Top and bottom of a swinging equipment gate, 516 wide over its two side rails, are closed by this bar, 3,000 a year. The rails are channels 72 deep with a 3 mm web; their flanges end 38.1 short of the gate's outer face, and the webs run on over the bar's ends. At 242 either side of the middle a bush of 11 mm has to be pressed through the bar's outer face, in line with a skid welded there, and a latch box, 26 long from the web inward, 32 wide and reaching to 4 mm from the outer face, must go in from the gate's inside, with its 8 mm pin displaced 29 mm inward until the handle is hooked through the rail; with the gate open, one end carries everything, including 380 N at the far rail, 484 mm away.

The latch has to reach into the bar, so it is a tube. Stock of 3 × 1.5 inch, 14 gauge, in S355 is 38.1 high, just what the rails leave, and covers their depth. Sawn to 510, it fits between the two webs.

The inner wall is milled open at each end: a pocket of 29 × 36 for the box, and a way 12 wide that runs on to 49 from the end. The displaced pin's far side is 46 from the end, so it passes. Inside corners have a radius of 4.5 for the cutter.

The pocket is the weak section. If this bar carried the far rail alone, 380 N × 468 mm on about 3,600 mm³ would be 49 MPa.

The bush seats, 11 mm, lie next to the skid's weld. They are drilled and reamed after welding, through bar and skid together.

The part in CadQuery (millimetres):

```python
"""Crossbar. z = 0 is the outer face."""

import cadquery as cq

WIDTH = 516
BAR_W, BAR_H, BAR_WALL, BAR_R = 76.2, 38.1, 2.1, 5  # tube 3 x 1.5 in, 14 gauge, wall
RAIL_T = 3
BAR_L = WIDTH - 2 * RAIL_T
PIN_INSET = 16
BUSH_SEAT = 11
PIN_X = WIDTH / 2 - PIN_INSET
POCKET, PIN_WAY, MILL_R, OVERRUN = (29, 36), (49, 12), 4.5, 12  # the latch's way into the crossbar


def latch_pocket():
    """Room for the latch box, and for the pin while its handle is hooked through the rail."""
    pocket = cq.Workplane()
    for length, width in (POCKET, PIN_WAY):
        pocket = pocket.union(
            cq.Workplane(origin=(BAR_L / 2 - length, 0, BAR_H - BAR_WALL))
            .box(length + OVERRUN, width, BAR_WALL, centered=(False, True, False))
            .edges("|Z")
            .fillet(MILL_R)
        )
    return pocket


bore = (
    cq.Workplane(origin=(0, 0, BAR_WALL))
    .box(BAR_L, BAR_W - 2 * BAR_WALL, BAR_H - 2 * BAR_WALL, centered=(True, True, False))
    .edges("|X")
    .fillet(BAR_R - BAR_WALL)
)
bush_seats = (
    cq.Workplane()
    .pushPoints([(-PIN_X, 0), (PIN_X, 0)])
    .circle(BUSH_SEAT / 2)
    .extrude(BAR_WALL)
)
pocket = latch_pocket()

result = (
    cq.Workplane()
    .box(BAR_L, BAR_W, BAR_H, centered=(True, True, False))
    .edges("|X")
    .fillet(BAR_R)
    .cut(bore)
    .cut(bush_seats)
    .cut(pocket)
    .cut(pocket.mirror("YZ"))
)
```
